- Joins the feet of a forklift's two inner mast rails. A lift ram stands on it and two lift chains pull on it.
- Datum: centreline, the rails' rear faces, the rails' feet.
- Rails: backs at x = ±225 mm, flanges 42 inward, 160 deep.
- Ram: 90 diameter, axis 65 ahead, base 60 above the feet, pressing down with up to 90 kN. Its base has an M12 thread 93 ahead.
- Chains: M16 anchors at x = ±170, 48 behind, each pulling up with as much as 22 kN.
- Two hanger plates, 12 thick, stand on top at x = ±52 to ±64, from 26 behind to 90 ahead. They help carry the ram.
- Room: carriage plates pass at x = ±155 from 20 ahead; a fixed tie lies 82 behind. The carriage's chain lugs come down at x = ±66 to ±104 from 112 ahead, and its 10 mm hose at x = 143, 76 ahead, from where it runs forward. The middle mast's rails pass at x = ±228 from 15 behind. That mast's foot tie lies right under the feet, from 20 behind to 10 ahead, so the plate can't go below them.
- 150 a year.

The ram stands ahead of the rails' rear faces and the chains pull behind them, so one thick plate has to reach both ways. I flame cut it from 60 mm S355, which also fills the height up to the ram's base.

It lies against the rails' rear faces for welding, out to their backs. The middle mast's rails pass 3 mm from its ends, and that mast's foot tie lies right under it, so the seams at the ends and underneath are bevelled before welding and then ground flush. Between the rails it reaches 95 mm forward and tapers from 146 to 130 mm half width, which keeps it at least 6 mm from the carriage plates and 4 mm from the hose. Only the middle 100 mm goes on to 116 mm forward, between the chain lugs. Two ears reach 70 mm back round the anchor holes and stay 12 mm clear of the fixed tie.

If the hangers gave no help, 90 kN in the middle of 450 mm would make 10.1 kN m. Across the ram's screw hole the plate is 134 mm deep, so that is 125 MPa. The hangers mainly stop the ram from twisting the rail welds.

The anchor holes are 17.5 mm and the ram's screw hole 13.5 mm, drilled in a jig.

The part in OpenSCAD (millimetres):

```openscad
// Inner foot tie. z = 0 is at the rails' feet; y = 0 lies 140 behind the rails' rear faces, and y runs forward.

$fn = 96;

MAST_X = 315;
MAST_Y = 110;
NEST = 45;
STAGGER = 15;
SHEAVE_R = 65;
MAIN_SHEAVE = [170, 27];
FREE_SHEAVE = [85, 205];
INNER_TIE_T = 60;

// Clearance holes for M12 and M16
CLEAR_12 = 13.5;
CLEAR_16 = 17.5;

FREE_RAM_SCREW = [0, 28];   // from the free sheave's y

eps = 0.1;

// An outline from its half at +x.
function both(half) = concat(half, [for (i = [len(half) - 1 : -1 : 0]) [-half[i].x, half[i].y]]);

// The back of a mast stage's web: 0 outer, 1 middle, 2 inner.
function stage_x(stage) = MAST_X - NEST * stage;
function stage_y(stage) = MAST_Y + STAGGER * stage;

module hole(d, centre) {
    translate([centre.x, centre.y, -eps])
        cylinder(d = d, h = INNER_TIE_T + 2 * eps);
}

// A tie behind the inner rails that reaches forward between the carriage's plates.
module inner_tie(reach, ears = []) {
    polygon(both(concat(ears, [[stage_x(2), 108], [stage_x(2), stage_y(2)]], reach)));
}

difference() {
    linear_extrude(INNER_TIE_T)
        inner_tie(
            reach = [[180, stage_y(2)], [180, 154], [146, 154], [130, 235], [58, 235], [50, 256]],
            ears = [[140, 108], [148, 70], [190, 70], [198, 108]]
        );

    for (x = [-MAIN_SHEAVE.x, MAIN_SHEAVE.x])
        hole(CLEAR_16, [x, MAIN_SHEAVE.y + SHEAVE_R]);

    hole(CLEAR_12, [FREE_RAM_SCREW.x, FREE_SHEAVE.y + FREE_RAM_SCREW.y]);
}
```
